A small hydraulic slide hangs from a coarse positioner by this housing, which also holds the slide's oil cartridge and return spring. Measure from its lower end and from the slide's back, which is 33 x 20 mm with a groove 11 mm wide and 0.9 mm deep, and M2 threads at 10.5 and 15.5 mm, 7.3 mm either side of centre. The cartridge's axis is 5 mm above that back. Its 11.47 mm case, which has a V-groove round it centred at 19.8 mm for a locking screw, must bottom at 18 mm, and its 14.5 mm ring runs from 24.3 to 29.3 mm, partly sunk in a round trough in the slide's back, of 8 mm radius about the same axis, from 24 mm up. A lug, 8.4 mm wide and rounded about the axis, reaches in from the slide and travels between 2.75 and 17.75 mm; the spring pushes with 14.3 N on a guide rod whose head is 4.9 mm across. A 10 mm rod on an M5 stud stands out of the back at 24 mm and is drawn up to 2.5 N m. A side arm takes two M2.5 screws at 22.5 and 29.5 mm, 14.8 mm up one flank. 300 a year, indoors.

Cartridge, spring and slide must share one axis, so I mill the housing from a single block of aluminium 6061, 33 x 20 x 17.5 mm, and cut every bore on that axis from one end. They step down from 16 mm round the ring to an 11.5 mm seat 6 mm deep, then a 9 mm room for the piston, and a 5 mm seat for the guide rod's head. A tongue 10.96 mm wide lines the block up with the slide's groove, and a 9 mm channel beneath lets the lug travel.

The height comes from the rod's thread. Above the ring's room 4.5 mm of full M5 thread remains. At 2.5 N m the stud pulls about 2500 / (0.2 × 5) = 2,500 N, or 2,500 / (π × 5 × 4.5) = 35 MPa of mean shear in the aluminium.

An M2 set screw, reached with the rod unscrewed, locks the cartridge. It stands 0.2 mm below the middle of the case's groove, and so draws the case down onto its seat. The four M2 heads are sunk in deep counterbores, so ordinary 8 mm screws reach the slide. One flank has a shallow notch.

The part in build123d (millimetres):

```python
"""Z housing, laid on its slide: x runs up from its lower end as it hangs, and z out from the slide's back."""

import math
from dataclasses import dataclass
from build123d import *

COARSE = {1.6: 0.35, 2: 0.4, 2.5: 0.45, 3: 0.5, 4: 0.7, 5: 0.8}
CLEARANCE = {1.6: 1.8, 2: 2.2, 2.5: 2.7, 3: 3.4, 4: 4.5}
DRILL_POINT = 140
LEAD_IN = 0.3
SUNK_HEAD = {1.6: 3.6, 2: 4.4, 3: 6.72, 4: 8.96}  # the countersinks of ISO 7046 to M2, and of ISO 10642 above
UP = (0, 0, 1)
DOWN = (0, 0, -1)
RIGHT = (1, 0, 0)
FRONT = (0, -1, 0)
SEAT_D = 11.5
CASE_L = 9
CASE_SCREW = 2
CASE_SCREW_Z = -7.4
CASE_SCREW_SIDE = {"Z": UP, "X": UP, "Y": FRONT}  # where the set screw enters this housing, Z, and its two sisters, X and Y; Z's is reached with the mounting rod unscrewed
SLIDE_L = 33
SLIDE_W = 20
AXIS_Z, RIM_X, HOUSING_L = 5, 27, 24  # the cartridge's axis and rim; where the room for its ring begins
RING_ROOM_D = 16
TONGUE_W = 11
TONGUE_H = 0.8
LAP_PLAY = 0.04
LUG_R = 1.5
SLOT_W = 9
GUIDE_HEAD_L = 1.2
GUIDE_SEAT_D = 5
END_WALL = 2.5
HOUSING_SCREW = 2
HOUSING_SCREW_X = (10.5, 15.5)
HOUSING_SCREW_Y = 7.3
HOUSING_SEAT_Z, HOUSING_SINK_D = 4.8, 4.2
SEAT_X = RIM_X - CASE_L
NOTCH_L = 5.3
NOTCH_H = 3.4
Z_NOTCH_DEPTH = 1.2
NOTCH_R = 0.75
Z_HOUSING_H = 17.5
ROD_X = 24
ROD_THREAD = 5
ARM_T = 5.5
ARM_SCREW = 2.5
ARM_SCREW_L = 8
ARM_SCREW_X = (22.5, 29.5)
ARM_SCREW_Z = 14.8
ARM_SINK_H = 2.7


@dataclass(frozen=True)
class Bore:
    """A hole at `at` whose mouth looks along `out`. depth is that of the full diameter, or of the thread."""
    at: tuple
    out: tuple
    d: float
    depth: float
    kind: str = "drilled"  # drilled, flat (flat-bottomed), reamed, tapped, or milled with a flat floor
    through: bool = False
    pitch: float = 0
    mouth: float = 0  # diameter of a 90 degree countersink or lead-in
    blunt: bool = False  # a thread's pilot hole is flat-bottomed

    @property
    def lead(self):
        return self.pitch or COARSE[self.d]

    @property
    def pilot(self):
        return round(self.d - self.lead, 2) if self.kind == "tapped" else round(self.d - 0.2, 1) if self.kind == "reamed" else self.d

    @property
    def pilot_depth(self):
        return self.depth if self.through else self.depth + {"tapped": 1.6 * (self.pitch or COARSE.get(self.d, 0)), "reamed": 0.6}.get(self.kind, 0)

    @property
    def point(self):
        return 0 if self.blunt or self.kind in ("flat", "milled") else cone_height(self.pilot, DRILL_POINT)

    def room(self):
        lip = (self.mouth - self.d) / 2 if self.mouth else 0
        profile = [(0, 0), (self.d + 2 * lip, 0), (self.d, -lip), (self.d, -self.depth)]
        profile += [(0, -self.depth)] if self.through else [(self.pilot, -self.depth), (self.pilot, -self.pilot_depth), (0, -self.pilot_depth - self.point)]
        with BuildPart() as room:
            revolve(half_section(list(dict.fromkeys(profile))), Axis.Z)
        return Plane(self.at, z_dir=self.out) * room.part


def cone_height(d, angle):
    return d / 2 / math.tan(math.radians(angle / 2))


def tapped(at, out, d, grip, pitch=0):
    """A blind thread for a screw that enters by grip."""
    return Bore(at, out, d, round(grip + 1.6 * (pitch or COARSE[d]), 2), "tapped", pitch=pitch)


def clear(at, out, screw, length, sunk=False):
    return Bore(at, out, CLEARANCE[screw], length, through=True, mouth=SUNK_HEAD[screw] if sunk else 0)


def rooms(bores):
    return [bore.room() for bore in bores]


def half_section(profile):
    """Half of a turned piece, from (diameter, z) corners; a third number chamfers the corner, or rounds it if negative."""
    with BuildSketch(Plane.XZ) as section:
        with BuildLine():
            Polyline(*[(d / 2, z) for d, z, *_ in profile], close=True)
        make_face()
        for d, z, size in (corner for corner in profile if len(corner) == 3):
            corner = section.vertices().sort_by_distance((d / 2, z, 0))[0]
            chamfer(corner, size) if size > 0 else fillet(corner, -size)
    return section.sketch


def block(xs, ys, zs):
    """A box between two x, two y and two z."""
    return Solid.make_box(*(abs(b - a) for a, b in (xs, ys, zs)), Plane((min(xs), min(ys), min(zs))))


def both(width):
    return (-width / 2, width / 2)


CASE_SCREW_AT = Vector(RIM_X + CASE_SCREW_Z, 0, AXIS_Z)


def housing_bores(axis, height, screws):
    """Cartridge seat, piston room, guide rod's seat, set screw, and the screws into the outer slider."""
    mouth, side = HOUSING_L, CASE_SCREW_SIDE[axis]
    wall = height - AXIS_Z if side == UP else SLIDE_W / 2
    return [Bore((mouth, 0, AXIS_Z), RIGHT, SEAT_D, mouth - SEAT_X, "milled", mouth=SEAT_D + 2 * LEAD_IN),
            Bore((mouth, 0, AXIS_Z), RIGHT, SLOT_W, mouth - END_WALL, "flat"),
            Bore((END_WALL, 0, AXIS_Z), RIGHT, GUIDE_SEAT_D, GUIDE_HEAD_L, "flat"),
            Bore(tuple(CASE_SCREW_AT + wall * Vector(side)), side, CASE_SCREW, wall - SEAT_D / 2 + 0.2, "tapped", True),
            *[Bore((x, y, height), UP, HOUSING_SINK_D, height - HOUSING_SEAT_Z, "flat") for x, y in screws],
            *[clear((x, y, 0), DOWN, HOUSING_SCREW, HOUSING_SEAT_Z) for x, y in screws]]


def housing(length, height):
    """A block with a tongue for the outer slider's groove, and a channel for the lug."""
    with BuildPart() as piece:
        add(block((0, length), both(SLIDE_W), (0, height)))
        add(block((0, SEAT_X), both(TONGUE_W - LAP_PLAY), (-TONGUE_H, 0)))
        with BuildSketch(Plane.XY.offset(-TONGUE_H)):
            with Locations((END_WALL + length, 0)):
                RectangleRounded(2 * length, SLOT_W, LUG_R)
        extrude(amount=AXIS_Z + TONGUE_H, mode=Mode.SUBTRACT)
    return piece.part


def notch(side, depth, closed=False):
    """The notch in a housing's flank, beside the cartridge's ring; it runs out at the housing's end unless it is closed."""
    length = NOTCH_L + (0 if closed else 2 * NOTCH_R)
    with BuildPart() as room:
        with BuildSketch(Plane.XZ.offset(-side * SLIDE_W / 2)):
            with Locations((HOUSING_L - NOTCH_L + length / 2, NOTCH_H / 2 - NOTCH_R)):
                RectangleRounded(length, NOTCH_H + 2 * NOTCH_R, NOTCH_R)
        extrude(amount=side * depth)
    return room.part


Z_NOTCH = (1, Z_NOTCH_DEPTH, True)
Z_HOUSING_SCREWS = [(x, y) for x in HOUSING_SCREW_X for y in both(2 * HOUSING_SCREW_Y)]
Z_HOUSING_BORES = [Bore((SLIDE_L, 0, AXIS_Z), RIGHT, RING_ROOM_D, SLIDE_L - HOUSING_L, "milled", mouth=RING_ROOM_D + 2 * LEAD_IN),
                   *housing_bores("Z", Z_HOUSING_H, Z_HOUSING_SCREWS),
                   Bore((ROD_X, 0, Z_HOUSING_H), UP, ROD_THREAD, Z_HOUSING_H - AXIS_Z - SLOT_W / 2, "tapped", True),
                   *[tapped((x, -SLIDE_W / 2, ARM_SCREW_Z), FRONT, ARM_SCREW, ARM_SCREW_L - ARM_T + ARM_SINK_H) for x in ARM_SCREW_X]]

with BuildPart() as piece:
    add(housing(SLIDE_L, Z_HOUSING_H))
    add(notch(*Z_NOTCH), mode=Mode.SUBTRACT)
    for room in rooms(Z_HOUSING_BORES):
        add(room, mode=Mode.SUBTRACT)

result = piece.part
```
